- A guard box encloses the short drive belt of a linear module. This part closes its open top, so that nobody can reach the belt and pulley from above.
- Box top: 70 wide and 83.5 long, its corners cut off by 2 mm. The opening inside the walls is 62 x 70.5 mm.
- The box has four M3 threads, 8 mm deep. They lie 23 mm either side of its centre line, 4.5 and 70.5 mm from the motor-side edge.
- A motor plate stands 0.5 mm beyond that edge. It slides up and down for belt tension and can rise 2 mm above the box top, so nothing may project into its path.
- Scraps of packaging fall on it. It carries no working load.
- It should come off only with a tool.
- 500 a year, one per module.

With no working load, the screws set the thickness. A countersunk M3 head needs a cone about 1.7 mm deep, which would break through a 1.5 mm sheet. In 3 mm, 1.3 mm of straight hole remains under each head. An M3 x 10 screw then reaches 7 mm into the box's 8 mm threads.

The heads sit flush, so falling scraps have nothing to catch on, and the lid can't be opened without a key.

The outline repeats the box top, 70 x 83.5 mm with 2 mm corners. It covers the walls fully but doesn't reach into the 0.5 mm gap where the motor plate slides. A 1 mm chamfer runs round the upper edge.

I mill it from 6061-T6 sheet. Outline, countersinks and chamfer are all cut from above, so the sheet can be held on tape and finished in one set-up.

The part in build123d (millimetres):

```python
"""Box lid. Its underside is at z = 0, the box's centre line at x = 0 and the motor-side edge at y = 52.5."""

from build123d import *

EDGE = 1  # chamfer round the upper edge
FAR_Y = 53
CORNER = 2
BOX_W = 70
BOX_NEAR = -31
BOX_FAR = FAR_Y - 0.5
LID_T = 3
LID_SCREWS = [(s * 23, y) for y in (-18, 48) for s in (-1, 1)]
SCREW = {3: (0.5, 3.4, 6.5, 3.5, 5.5, 2.5), 4: (0.7, 4.5, 8, 4.5, 7, 3), 5: (0.8, 5.5, 9.5, 5.5, 8.5, 4), 6: (1, 6.6, 11, 6.5, 10, 5)}
SUNK_HEAD = 6.72  # countersunk M3
Z = Vector(0, 0, 1)


def on_z(z, places):
    return [(x, y, z) for x, y in places]


def facing(way, points):
    return [Plane(p, z_dir=way).location for p in points]


def countersunk(way, points):
    with Locations(*facing(way, points)):
        CounterSinkHole(SCREW[3][1] / 2, SUNK_HEAD / 2, counter_sink_angle=90)


def plate(u0, u1, v0, v1, corner=0):
    """A rectangle with chamfered corners."""
    with BuildSketch() as outline:
        with Locations(((u0 + u1) / 2, (v0 + v1) / 2)):
            Rectangle(u1 - u0, v1 - v0)
        if corner:
            chamfer(outline.vertices(), corner)
    return outline.sketch


def box_outline():
    return plate(-BOX_W / 2, BOX_W / 2, BOX_NEAR, BOX_FAR, CORNER)


with BuildPart() as lid:
    extrude(box_outline(), LID_T)
    chamfer(lid.edges().group_by(Axis.Z)[-1], EDGE)
    countersunk(Z, on_z(LID_T, LID_SCREWS))

result = lid.part
```
